Design the body of a servo motor for a robot's main joints. Heights count from its mounting face toward the rear.

- Gearbox: 80 mm pilot bore, four M8 threads on a 146 circle at 45°. The flat land round it is 178 across.
- Shaft seal 30 x 45 x 7, from −2 to 5.
- Bearing 25 x 52 x 15, from 9 to 24.
- Bought stator, 106 outside, stack from 30 to 92. Its winding heads are 94 across and 5 long, and it is bonded in.
- Rear shield, 126 across, on a face at 112. Its spigot, 105.98 across and 4 long, centres it in the body's bore. Four M5 screws on a 116 circle at 45° reach 14 into the body.

Peak torque is 24 N m. The motor must shed its heat through this body in a wet booth. Nine go into each machine, 180 a year.

Everything inside is concentric, so this is a turned piece. I choose 6061-T6: it carries the stator's heat away and keeps the motor light. It is painted against the wet.

The bore steps up toward the rear, from 45 for the seal to 52 for the bearing, 96 round the front winding head and 106.1 for the stator. That leaves 0.05 all round for the bond. The same bore takes the shield's spigot, with 0.12 of play. The barrel is 126 outside, so its wall is about 10 thick, and the M5 threads sit in its middle with 2.5 mm on either side.

The flange is 12 thick. A 130 square has corners 184 across, too wide for the land of 178, so I turn the flange to 164 first and then mill the four flats. The M8 heads clear the barrel by 3.5. A pilot 4 long, with 0.06 of play in the gearbox's bore, centres the motor.

The model, in build123d:

```python
"""Motor housing."""

import math
from typing import NamedTuple
from build123d import *

CUT, COMMON = Mode.SUBTRACT, Mode.INTERSECT
FOOT = (Align.CENTER, Align.CENTER, Align.MIN)
CENTRE = [(0, 0)]
PITCH = {3: 0.5, 4: 0.7, 5: 0.8, 6: 1, 8: 1.25, 10: 1.5, 12: 1.75, 16: 2}  # ISO 261
CLEARANCE = {3: 3.4, 4: 4.5, 5: 5.5, 6: 6.6, 8: 9, 10: 11, 12: 13.5, 16: 17.5}  # ISO 273
HEAD = {3: (5.5, 2.5), 4: (7, 3), 5: (8.5, 4), 6: (10, 5), 8: (13, 6), 10: (16, 8), 12: (18, 10), 16: (24, 14)}  # ISO 4762: head and key
TIGHT, SLIP, LEAD_IN = 0.02, 0.06, 0.5  # press, play of a pilot, chamfer
BOND = 0.05


class Screws(NamedTuple):
    """A pattern of cap screws: where their heads bear (z points out), and how much they clamp before the thread begins."""
    d: int
    length: int
    under: Location
    points: list
    grip: float

    def on(self, place):
        return self._replace(under=place * self.under)


def polar(r, angle, centre=(0, 0)):
    return centre[0] + r * math.cos(math.radians(angle)), centre[1] + r * math.sin(math.radians(angle))


def ring(d, count, first=0):
    return [polar(d / 2, first + 360 * k / count) for k in range(count)]


def corners(a, b):
    return [(a / 2, b / 2), (-a / 2, b / 2), (-a / 2, -b / 2), (a / 2, -b / 2)]


def up(z):
    return Pos(0, 0, z)


def stepped(outside, inside=None, edge=LEAD_IN, plain=0):
    """Half section of a turned piece as (r, z). Outside and inside are written z, diameter, z, diameter, ... z; every outer corner gets a lead-in, but for those of one plain diameter."""
    def line(steps):
        return [(d / 2, z) for z0, d, z1 in zip(steps[::2], steps[1::2], steps[2::2]) for z in (z0, z1)]
    sharp, points = line(outside) + line(inside or (outside[0], 0, outside[-1]))[::-1], []
    for a, b, c in zip(sharp[-1:] + sharp, sharp, sharp[1:] + sharp[:1]):
        convex = (b[0] - a[0]) * (c[1] - b[1]) > (b[1] - a[1]) * (c[0] - b[0])
        if convex and b[0] and 2 * b[0] != plain and min(math.dist(a, b), math.dist(b, c)) > 1.9 * edge > 0:
            points += [tuple(u + (v - u) * edge / math.dist(b, p) for u, v in zip(b, p)) for p in (a, c)]
        else:
            points.append(b)
    return points


MOTOR_D = 126
MOTOR_FLATS = 130
MOTOR_PILOT = 80
STATOR_D = 106
MOTOR_END = 112
CAP_END = 178
MOTOR_HOUSING = stepped((-4, MOTOR_PILOT - SLIP, 0, 164, 12, MOTOR_D, MOTOR_END), (-4, 45 - TIGHT, 9, 52 - TIGHT, 24, 96, 30, STATOR_D + 2 * BOND, MOTOR_END))
MOTOR_SCREWS = Screws(8, 25, up(12), ring(146, 4, 45), 12)
CAP_SCREWS = Screws(5, 80, up(CAP_END), ring(116, 4, 45), CAP_END - MOTOR_END)  # they also hold a cap behind the rear shield, and their heads bear on it at 178


def disc(d, z0, z1, on=Plane.XY, at=CENTRE, mode=Mode.ADD):
    with Locations(on), Locations(*[(x, y, min(z0, z1)) for x, y in at]):
        Cylinder(d / 2, abs(z1 - z0), align=FOOT, mode=mode)


def hole(d, z0, z1, on=Plane.XY, at=CENTRE):
    disc(d, z0, z1, on, at, CUT)


def turned(half, on=Plane.XY, mode=Mode.ADD):
    place = Location(on)
    with BuildSketch(Plane(place * Location(Plane.XZ))) as section:
        with BuildLine():
            Polyline(*half, close=True)
        make_face()
    revolve(section.sketch, Axis(Plane(place).origin, Plane(place).z_dir), mode=mode)


def polygon(points):
    return Face(Wire.make_polygon(points))


def slab(outline, z0, z1, on=Plane.XY, mode=Mode.ADD):
    plane = Plane(Location(on) * up(z0))
    extrude(Location(plane) * outline, z1 - z0, dir=plane.z_dir, mode=mode)


def clear(screws, sunk=0):
    hole(CLEARANCE[screws.d], 0, -screws.grip, screws.under, screws.points)
    if sunk:
        hole(counterbore(screws.d), 0, sunk, screws.under, screws.points)


def counterbore(d):
    return math.ceil(HEAD[d][0] + (1 if d < 8 else 2))


def tapped(screws, through=0):
    end = screws.grip + through if through else screws.length + math.ceil(2 * PITCH[screws.d])
    hole(screws.d, 0.5 - screws.grip, -end, screws.under, screws.points)
    if not through:
        hole(round(screws.d - PITCH[screws.d] + 0.01, 1), -end, -end - math.ceil(2 * PITCH[screws.d]), screws.under, screws.points)


with BuildPart() as housing:
    turned(MOTOR_HOUSING)
    slab(polygon(corners(MOTOR_FLATS, MOTOR_FLATS)), -5, MOTOR_END, mode=COMMON)
    clear(MOTOR_SCREWS)
    tapped(CAP_SCREWS)

result = housing.part
```
